- Lowest shelf of a quadcopter: carries downward-looking sensors and pupils' experiments.
- Datum: shelf centre, nose toward -x, in mm.
- Hangs from four 6 mm posts: M3 at (±29, ±24.5).
- Marker camera beneath: board 32 x 32 centred on (0, 42), M2 on 28 x 28.
- Optical-flow sensor beneath: M2 at (-36, ±15), board 12 wide.
- Experiment beneath, in the middle: M3 at (±15.25, ±15.25), up to 36 x 36, 150 g.
- Sensor leads come down at x from -3 to 4, y = 35.
- A battery lies 5 above the shelf; the floor is 49 below it.
- Hard landings.
- 300 a year.

The middle belongs to the experiment, so the sensors go outward: flow sensor under the nose, marker camera under the right side. Reaching both with a plain rectangle would take 87 x 123 mm. A cross of 87 x 80 and 58 x 123 mm does it with about 12% less area. The wing opposite the camera matches it and carries nothing. Outer corners are R10 and inner ones R4, so a crack has no sharp corner to start from.

The load is small. At 5 g a 150 g experiment pulls 7.4 N. Across the 49 mm between posts that is 7.4 x 49 / 4 = 91 N mm, or 1.6 MPa in a 2 mm plate 87 mm wide. Toughness matters more, so it is routed polycarbonate.

The outermost camera screws keep 5.5 mm from centre to edge. A slot of 14 x 5 mm at y = 35 lets both sensors' leads through above the camera's board.

CAD program (CadQuery, mm):

```python
"""Sensor plate. The middle of its underside is free for a payload, on the 30.5 x 30.5 stack pattern."""

import cadquery as cq

THIN = 2
M3_HOLE = 3.4
M2_HOLE = 2.4
SENSOR_POST_AT = (29, 24.5)  # Raspberry Pi pattern, 58 x 49
STACK_AT = (15.25, 15.25)  # flight stack pattern, 30.5 x 30.5
SENSOR_PLATE, SENSOR_WINGS, SENSOR_PLATE_R = (87, 80), (58, 123), 10
MARKER_Y, MARKER_CAMERA_AT = 42, (14, 14)  # under the right wing; 28 x 28 module pattern
FLOW_X, FLOW_SCREW_AT = -36, 15  # under the nose
SENSOR_SCREWS = [(x * MARKER_CAMERA_AT[0], MARKER_Y + y * MARKER_CAMERA_AT[1]) for x in (1, -1) for y in (1, -1)] + [(FLOW_X, y * FLOW_SCREW_AT) for y in (1, -1)]
SENSOR_SLOT = (0, 35, 14, 5)


def corners(x, y):
    return [(x, y), (-x, y), (-x, -y), (x, -y)]


def rounded_plate(size):
    return cq.Workplane("XY").rect(*size).extrude(THIN).edges("|Z").fillet(SENSOR_PLATE_R)


def is_inner_corner(edge):
    c = edge.Center()
    return abs(abs(c.x) - SENSOR_WINGS[0] / 2) < 0.1 and abs(c.y) < SENSOR_PLATE[1] / 2 + 0.1


plate = (
    rounded_plate(SENSOR_PLATE)
    .union(rounded_plate(SENSOR_WINGS))
    .edges("|Z")
    .filter(is_inner_corner)
    .fillet(4)
)

result = (
    plate.faces(">Z")
    .workplane(origin=(0, 0, THIN))
    .pushPoints([SENSOR_SLOT[:2]])
    .slot2D(*SENSOR_SLOT[2:])
    .cutThruAll()
    .pushPoints(corners(*SENSOR_POST_AT) + corners(*STACK_AT))
    .hole(M3_HOLE)
    .pushPoints(SENSOR_SCREWS)
    .hole(M2_HOLE)
)
```
